- The moving table of a six-legged motion platform; it carries a flat-bottomed load of 10 kg, held by M6 screws.
- Underneath, three blocks sit on radial lines at 60°, 180° and 300°. Each has a tongue 44 × 11.9 mm, 2 high, centred 120 mm from the middle, with M6 threads at 105 and 135 mm.
- The blocks must also fit 30 and 60 mm further in.
- A block takes two legs, which together push with up to 376 N.
- Also underneath: a sensor board with two M3 screws 20 mm apart, centred at radius 16 and 120°, and a socket with two more, centred at radius 20 and 0°. The screws go in 5.4 mm.
- Every gram of it is moved by the legs.
- While the legs are fitted, it stands on a post in a 20 mm hole in its middle.
- Indoors, handled by its edge. Yearly need: two.

The table is moving mass, so I choose 6061-T6, routed from plate on both sides: 300 mm across and 14 thick. Three windows between radius 30 and 130 mm leave a hub, a rim and three spokes over the blocks.

A 12 mm keyway runs under each spoke, with four M6 holes at 45, 75, 105 and 135 mm. A block can thus sit in any of its three places, and the unused holes take the load's screws from below. Counterbores 6.5 mm deep sink the blocks' screw heads, so the top stays flat.

The spoke is weakest at its innermost hole. With 376 N at 120 mm the bending there is 376 × 75 = 28 N m, which gives about 50 MPa even without the rim's help. The M3 holes in the hub are blind, 6.5 mm of thread. Edges are chamfered for handling.

CAD program (CadQuery, mm):

```python
"""Top plate."""

from math import asin, cos, degrees, radians, sin, sqrt, tan
import cadquery as cq

EDGE_BREAK = 0.4  # chamfer on the plate's cut edges, by which it is handled
PILOT_PLAY = 0.1  # the keyway's room past a block's tongue, at each end
TAP_DRILL = {3: 2.5, 6: 5, 8: 6.8, 16: 14}
CLEARANCE = {3: 3.4, 6: 6.6, 8: 9, 12: 13.5}
DRILL_POINT = 140
TOP_D = 300
TOP_T = 14
TOP_BORE = 20
TOP_CHAMFER = 0.8
SPOKE_ANGLES = (180, 300, 60)
SPOKE_HALF = 17  # degrees
WINDOW_OUTER_R = 130
WINDOW_HUB_R = 30
WINDOW_CORNER_R = 13
WINDOW_NOSE_R = 10
LEDGE_W = 3
LEDGE_DEPTH = 9
ROW_PITCH = 30
ROW_RADII = tuple(45 + n * ROW_PITCH for n in range(4))
ROW_SINK_D = 11
ROW_SINK_DEPTH = 6.5
KEYWAY_W = 12  # under each row of holes
KEYWAY_DEPTH = 2.5
BALL_R = (ROW_RADII[-1] + ROW_RADII[-2]) / 2  # plate's middle to the middle of a block in its outermost place
TONGUE_L = 44
IMU_R, IMU_ANGLE = 16, 120  # its screws from the platform's middle
IMU_HOLES = 20
JACK_R, JACK_ANGLE = 20, 0  # its M8 socket from the platform's middle
IMU_TAP_DEPTH = 6.5
IMU_DRILL_DEPTH = 8.5
SIDES = (-1, 1)


def polar(r, angle):
    return (r * cos(radians(angle)), r * sin(radians(angle)))


def tapped_hole(d, thread, drilled):
    """A blind tapped hole, up from z = 0, with the drill's point."""
    core = TAP_DRILL[d] / 2
    point = core / tan(radians(DRILL_POINT / 2))
    return (
        cq.Workplane("XZ")
        .polyline([(0, 0), (d / 2, 0), (d / 2, thread), (core, thread), (core, drilled), (0, drilled + point)])
        .close()
        .revolve(360, (0, 0), (0, 1))
    )


def window_outline(inset=0):
    """The window that lies about +x, between two spokes."""
    half = 60 - SPOKE_HALF
    outer_r = WINDOW_OUTER_R - inset
    hub_r = WINDOW_HUB_R + inset
    # centres of the rounded corners, from the plate's middle
    corner_r = WINDOW_OUTER_R - WINDOW_CORNER_R
    nose_r = WINDOW_HUB_R + WINDOW_NOSE_R
    corner_angle = half - degrees(asin(WINDOW_CORNER_R / corner_r))
    nose_angle = half - degrees(asin(WINDOW_NOSE_R / nose_r))
    # ends of the straight sides
    side_to = sqrt(corner_r**2 - WINDOW_CORNER_R**2)
    side_from = sqrt(nose_r**2 - WINDOW_NOSE_R**2)

    def on_side(along, side):
        x, y = polar(along, half)
        return (x + inset * sin(radians(half)), side * (y - inset * cos(radians(half))))

    return (
        cq.Workplane("XY", origin=(0, 0, TOP_T))
        .moveTo(*on_side(side_from, -1))
        .lineTo(*on_side(side_to, -1))
        .tangentArcPoint(polar(outer_r, -corner_angle), relative=False)
        .threePointArc((outer_r, 0), polar(outer_r, corner_angle))
        .tangentArcPoint(on_side(side_to, 1), relative=False)
        .lineTo(*on_side(side_from, 1))
        .tangentArcPoint(polar(hub_r, nose_angle), relative=False)
        .threePointArc((hub_r, 0), polar(hub_r, -nose_angle))
        .tangentArcPoint(on_side(side_from, -1), relative=False)
        .close()
    )


KEYWAY_FROM = ROW_RADII[0] - (TONGUE_L - ROW_PITCH) / 2 - PILOT_PLAY
KEYWAY_TO = BALL_R + TONGUE_L / 2 + PILOT_PLAY
IMU_SCREWS = [
    cq.Location((0, 0, 0), (0, 0, 1), angle) * cq.Location((r, side * IMU_HOLES / 2, 0))
    for r, angle in ((IMU_R, IMU_ANGLE), (JACK_R, JACK_ANGLE))
    for side in SIDES
]

plate = (
    cq.Workplane("XY")
    .circle(TOP_D / 2)
    .extrude(TOP_T)
    .edges(">Z")
    .chamfer(TOP_CHAMFER)
    .edges("<Z")
    .chamfer(EDGE_BREAK)
)

for inset, depth in ((0, LEDGE_DEPTH), (LEDGE_W, TOP_T)):
    window = window_outline(inset).extrude(-depth)
    for angle in SPOKE_ANGLES:
        plate = plate.cut(window.rotate((0, 0, 0), (0, 0, 1), angle + 60))

plate = (
    plate.faces(">Z")
    .workplane(origin=(0, 0, TOP_T))
    .hole(TOP_BORE)
    .pushPoints([polar(r, angle) for r in ROW_RADII for angle in SPOKE_ANGLES])
    .cboreHole(CLEARANCE[6], ROW_SINK_D, ROW_SINK_DEPTH)
)

# keyways for the blocks' tongues
keyways = (
    cq.Workplane("XY")
    .polarArray((KEYWAY_FROM + KEYWAY_TO) / 2, SPOKE_ANGLES[0], 360, 3)
    .slot2D(KEYWAY_TO - KEYWAY_FROM, KEYWAY_W)
    .extrude(KEYWAY_DEPTH)
)
plate = plate.cut(keyways)

# underside, ledges and top
faces = plate.faces("|Z").faces("<Z or >Z[2] or >Z").vals()
edges = [edge for face in faces for wire in face.innerWires() for edge in wire.Edges()]
plate = plate.newObject(edges).chamfer(EDGE_BREAK)  # windows, bore, counterbores and keyways

hole = tapped_hole(3, IMU_TAP_DEPTH, IMU_DRILL_DEPTH).val()
for place in IMU_SCREWS:
    plate = plate.cut(cq.Workplane(obj=hole.moved(place)))

result = plate
```
